Two stays brace each spray boom of a drone, and something on the boom must take their outer ends.

- The boom is a 16 mm anodised tube full of liquid, so it can't be drilled. The datum is its axis, 1,470 mm out from its post.
- The stays' ends are flat eyes, 4 mm thick with a 5.3 mm hole. They lie against the front and rear of this part, on faces 32 mm apart, with the holes level with the boom's axis. M5 screws hold them.
- Each stay pulls 20 N at 2 g, nearly along the boom.
- At assembly the part must slide to its place and then stay there.
- Outdoor use in pesticide mist; 400 a year.

Sliding first and holding later calls for a split collar. The bore is 16.2 mm, 0.2 over the boom. A 2.5 mm slit runs up from it, and one M4 pinch screw, 13 mm above the axis, closes it. That screw must hold some 40 N along the boom by friction.

The body is 32 mm wide, as the eyes ask. Beside the bore that leaves 7.9 mm of metal for each M5 thread. A 10 mm screw through a 4 mm eye enters only 6 mm, so it can't touch the boom.

Under the bore just 2.9 mm remain, and this web flexes as the collar closes. The lower corners are cut back by 5 mm.

It is milled from 6061-T6, 12 mm thick, and anodised.

The model, in FreeCAD:

```python
"""Stay collar."""

import math

import FreeCAD as App
import Part
from FreeCAD import Vector

M4_CLEAR = 4.5
BOOM_D = 16
COLLAR_T = 12
COLLAR_W = 32
COLLAR_BELOW = 11
COLLAR_ABOVE = 18
COLLAR_SLIT = 2.5
PINCH_Z = 13
COLLAR_BORE = BOOM_D + 0.2


def collar_outline():
    x = -COLLAR_T / 2
    w = COLLAR_W / 2
    r = COLLAR_BORE / 2
    s = COLLAR_SLIT / 2
    half = [
        (s, math.sqrt(r**2 - s**2)),
        (s, COLLAR_ABOVE),
        (w - 1, COLLAR_ABOVE),
        (w, COLLAR_ABOVE - 1),
        (w, 5 - COLLAR_BELOW),
        (w - 5, -COLLAR_BELOW),
    ]
    points = [Vector(x, y, z) for y, z in half]
    points += [Vector(x, -y, z) for y, z in reversed(half)]
    bore = Part.Arc(points[-1], Vector(x, 0, -r), points[0]).toShape()
    return Part.Face(Part.Wire(Part.makePolygon(points).Edges + [bore]))


collar = collar_outline().extrude(Vector(COLLAR_T, 0, 0))
collar = collar.cut(Part.makeCylinder(2.5, COLLAR_W, Vector(0, -COLLAR_W / 2, 0), Vector(0, 1, 0)))

pinch = Vector(0, 0, PINCH_Z)
collar = collar.cut(Part.makeCylinder(2, COLLAR_W, pinch, Vector(0, 1, 0)))
collar = collar.cut(Part.makeCylinder(M4_CLEAR / 2, COLLAR_W, pinch, Vector(0, -1, 0)))

result = collar
Part.show(result)
```
